- Carries a laser scanner behind a slot in a robot's nose, and holds the lower part of the nose cover.
- Datum: front face of two frame posts, on the centreline; heights from the floor.
- Posts: 8 mm slots at ±122 mm, for M5 slot nuts at any height.
- Scanner: 0.45 kg, base 76 mm square, 246 mm ahead. Two M4 threads in its base, at ±22 mm. It looks out 50 to 80 mm above its base, through a slot at 742 to 772 mm.
- Nose skin, 3 mm thick: at height 692 its outside is 330 mm ahead up to ±35 mm, then sweeps back to 200 mm at ±140. It leans back 24°.
- The cover's two fixing lugs seat on this part 147 mm ahead, at ±92 mm, height 757, with 4.2 mm tapping screws reaching 11 mm in.
- Someone leaning on the nose: 150 N rearward.
- Indoors. 20 a year.

The outline follows a leaning, three-sided nose, and the part needs ribs, bosses and uprights. At 20 a year that suits sintered PA12, which needs no tool; it is painted black.

The scanner's view sets the top at 692 mm. The shelf is an upturned tray, 4 mm thick and 24 mm deep, with two 3 mm ribs along it. Its edge follows the cheeks' inner faces and backs the skin there, but stays 6 mm behind the nose's face.

Two tabs, 5 mm thick, rise 26 mm above the top and bolt to the posts, each with a gusset 70 mm long. The scanner's weight at 246 mm makes 1.1 N m, which is only about 29 N over the two screws. A lean on the nose tips the shelf back, for it comes in at the lugs, 39 mm above the tabs' upper edge. With all 150 N there that makes 5.9 N m, and the screws, 12 mm below that edge, take about 490 N between them. M5 bears that easily. Even without their gussets the tabs would see 39 MPa in bending, against about 48 MPa for sintered PA12.

Two uprights carry the cover's lugs. Each has a gusset and an 11 mm boss, 16 mm deep with a 3.3 mm pilot hole, so the tapping screw has full grip.

The model, in CadQuery:

```python
"""Scanner shelf.

X points forward, with the posts' front face at X = 107; Y points left, and Z is the height from the floor."""

import math
import cadquery as cq

SIDES = (1, -1)  # left, right
CLEAR = {2: 2.4, 3: 3.4, 4: 4.5, 5: 5.5, 6: 6.6, 8: 9, 10: 11, 12: 13.5}  # clearance holes
PILOT = 3.3


def tan(degrees):
    return math.tan(math.radians(degrees))


def facet(a, b, c):
    """The face through three corners, counter-clockwise from outside."""
    a, b, c = cq.Vector(*a), cq.Vector(*b), cq.Vector(*c)
    return cq.Plane(a, normal=(b - a).cross(c - a))


def opposite(face):
    """The same face on the robot's other side."""
    origin, normal = face.origin, face.zDir
    return cq.Plane((origin.x, -origin.y, origin.z), normal=(normal.x, -normal.y, normal.z))


WALL = 3
DECK_TOP = 633
POST = 30
POST_X = (-244, 92)
POST_Y = 122
FRAME_Y = POST_Y + POST / 2
FRAME_FRONT = POST_X[1] + POST / 2
TOWER_Y = 140
SHOULDER_Z = 1108
NOSE_LEAN = 24
NOSE_FOOT = (480, 0, 595)
NOSE_FLAT = 35
NOSE_DEPTH = 119
NOSE = cq.Plane(NOSE_FOOT, xDir=(0, 1, 0), normal=(1, 0, tan(NOSE_LEAN)))
SLOT_Z = (742, 772)
NOSE_RIB_Z, NOSE_RIB_H = 672, 20
NOSE_SEAT_X, NOSE_SCREWS = 254, [(s * 92, sum(SLOT_Z) / 2) for s in SIDES]  # reached through the scanner's slot
SCANNER_X = 353
SCANNER_SCREWS = [(SCANNER_X, s * 22) for s in SIDES]


def block(x, y, z):
    """A box between three pairs of limits."""
    spans = [sorted(v) for v in (x, y, z)]
    return (
        cq.Workplane("XY", origin=tuple((a + b) / 2 for a, b in spans))
        .box(*(b - a for a, b in spans))
    )


def gusset(points, y):
    """An upright web, 4 thick, centred on y."""
    return cq.Workplane("XZ", origin=(0, y, 0)).polyline(points).close().extrude(2, both=True)


def nose_x(y, z):
    """Where the nose's skin lies."""
    sweep = max(abs(y) - NOSE_FLAT, 0) / (TOWER_Y - NOSE_FLAT) * NOSE_DEPTH / math.cos(math.radians(NOSE_LEAN))
    return NOSE_FOOT[0] - (z - NOSE_FOOT[2]) * tan(NOSE_LEAN) - sweep


LEFT_CHEEK = facet(*[(nose_x(y, z), y, z) for y, z in ((NOSE_FLAT, DECK_TOP), (TOWER_Y, DECK_TOP), (TOWER_Y, SHOULDER_Z))])
CHEEKS = [LEFT_CHEEK, opposite(LEFT_CHEEK)]


def nose_fill(z0, z1, inset=0):
    """The space between the posts and the nose's skin, with its sides moved in by `inset`."""
    side = FRAME_Y - 1 - inset
    body = block((FRAME_FRONT + inset, 600), (-side, side), (z0, z1))
    for face, gap in [(CHEEKS[0], WALL), (CHEEKS[1], WALL), (NOSE, WALL + 3)]:
        outside = cq.Workplane(face).workplane(offset=-gap - inset).rect(4000, 4000).extrude(2000)
        body = body.cut(outside)
    return body


def make_nose_rib(z):
    """The tray with its ribs, and the tabs that bolt to the posts; its top lies NOSE_RIB_H above z."""
    top = z + NOSE_RIB_H
    rib = nose_fill(z - 4, top).cut(nose_fill(z - 16, top - 4, 4))
    for y in (-45, 45):
        rib = rib.union(block((FRAME_FRONT, nose_x(y, top) - 12), (y - 1.5, y + 1.5), (z - 4, top)))
    web = [(FRAME_FRONT, top), (FRAME_FRONT + 70, top), (FRAME_FRONT + 5, top + 26), (FRAME_FRONT, top + 26)]
    for s in SIDES:
        rib = rib.union(
            block((FRAME_FRONT, FRAME_FRONT + 5), (s * (POST_Y - 16), s * (FRAME_Y - 1)), (top, top + 26))
        )
        rib = rib.union(gusset(web, s * (POST_Y - 16)))
    window = (
        cq.Workplane("XY", origin=(FRAME_FRONT + 70, 0, top - 5))
        .rect(90, 70)
        .extrude(5)
        .edges("|Z")
        .fillet(10)
    )
    post_holes = (
        cq.Workplane("YZ", origin=(FRAME_FRONT, 0, 0))
        .pushPoints([(s * POST_Y, top + 14) for s in SIDES])
        .circle(CLEAR[5] / 2)
        .extrude(5)
    )
    return rib.cut(window).cut(post_holes)


def make_scanner_shelf():
    top, x = NOSE_RIB_Z + NOSE_RIB_H, NOSE_SEAT_X
    shelf = make_nose_rib(NOSE_RIB_Z)
    for y, z in NOSE_SCREWS:  # uprights for the cover's lugs
        shelf = shelf.union(block((x - 4, x), (y - 9, y + 9), (top, z + 9)))
        shelf = shelf.union(gusset([(x, top), (x, z), (x - 14, z), (x - 50, top)], y))
    screws = cq.Workplane("YZ", origin=(x - 16, 0, 0)).pushPoints(NOSE_SCREWS)
    shelf = shelf.union(screws.circle(11 / 2).extrude(16))
    shelf = shelf.cut(screws.circle(PILOT / 2).extrude(16))
    scanner_holes = (
        cq.Workplane("XY", origin=(0, 0, top - 5))
        .pushPoints(SCANNER_SCREWS)
        .circle(CLEAR[4] / 2)
        .extrude(5)
    )
    return shelf.cut(scanner_holes)


result = make_scanner_shelf()
```
